A welding torch's cable passes through the hollow last gear of a robot's wrist. The wrist bends by more than 130° each way, so the cable enters at a changing slant and rubs. Something must guard it from the steel.

Datum: the gear hub's rear end face, on its axis, forward being into the gear.

- The gear's bore is 41 mm in diameter and 28.5 mm long.
- Behind the hub is a hole in the fixed wrist, 46 mm in diameter. It opens at the wrist's rear face, 7 to 7.5 mm behind the datum.
- The guard turns with the gear, up to 220° either way at 700°/s, and must not touch the wrist.
- The cable is 22 mm thick with a rubber jacket. It slides and twists inside.
- It must stay in place without screws, and be replaceable.
- 400 a year.

A rubber jacket sliding over a steel edge would soon be cut, so I want a slippery material and no edge where the cable leans. Acetal slides well and turns cleanly from tube, with no mould to pay for.

The sleeve is 41.1 mm outside, 0.1 mm over the gear's bore, and is simply pressed in. A collar of 44 mm behind the hub stops it. The collar is 10 mm long, so it stands 2.5 to 3 mm out of the wrist's rear face. In the hole 1 mm stays free all round, and it turns without touching.

Inside, the mouth opens to 41 mm, and as it stands out of the wrist, the cable meets it before the hole's metal edge. It narrows to 36 mm just before the hub and to 34 mm a little way inside, so the slanting cable meets gentle cones. The 34 mm bore leaves the 22 mm cable 6 mm all round, and 3.5 mm of wall to wear.

The part in build123d (millimetres):

```python
"""Cable liner. A bell mouth that guards the torch cable where it enters the wrist.
Z runs forward along the gear's axis; the hub's rear end face, the datum, lies at z = 33.5."""

from build123d import *

J6_HUB_X = 33.5
J6_BEARING_X = 66
J6_BORE = 41


def profile(points):
    """A turned piece's half section (r, z), with each chamfer (r, z, size) worked out."""
    out = []
    for before, p, after in zip(points[-1:] + points[:-1], points, points[1:] + points[:1]):
        here = Vector(*p[:2])
        out += [here + (Vector(*q[:2]) - here).normalized() * p[2] for q in (before, after)] if len(p) > 2 else [here]
    return [(round(p.X, 4), round(p.Y, 4)) for p in out]


LINER_BLANK = [(20.5, 23.5, 0.7), (22, 23.5, 0.5), (22, J6_HUB_X), (J6_BORE / 2 + 0.05, J6_HUB_X), (J6_BORE / 2 + 0.05, J6_BEARING_X - 4.5, 0.4), (17, J6_BEARING_X - 4.5, 0.6), (17, 42), (18, 32)]
points = LINER_BLANK
place = None
radii = False

with BuildPart() as body:
    with BuildSketch(Plane.XZ) as section:
        Polygon(*([p[:2] for p in points] if radii else profile(points)), align=None)
        for r, z, size in (p for p in points if radii and len(p) > 2):
            fillet(section.vertices().sort_by_distance((r, z))[0], size)
    revolve(axis=Axis.Z)

result = body.part.moved(place) if place else body.part
```
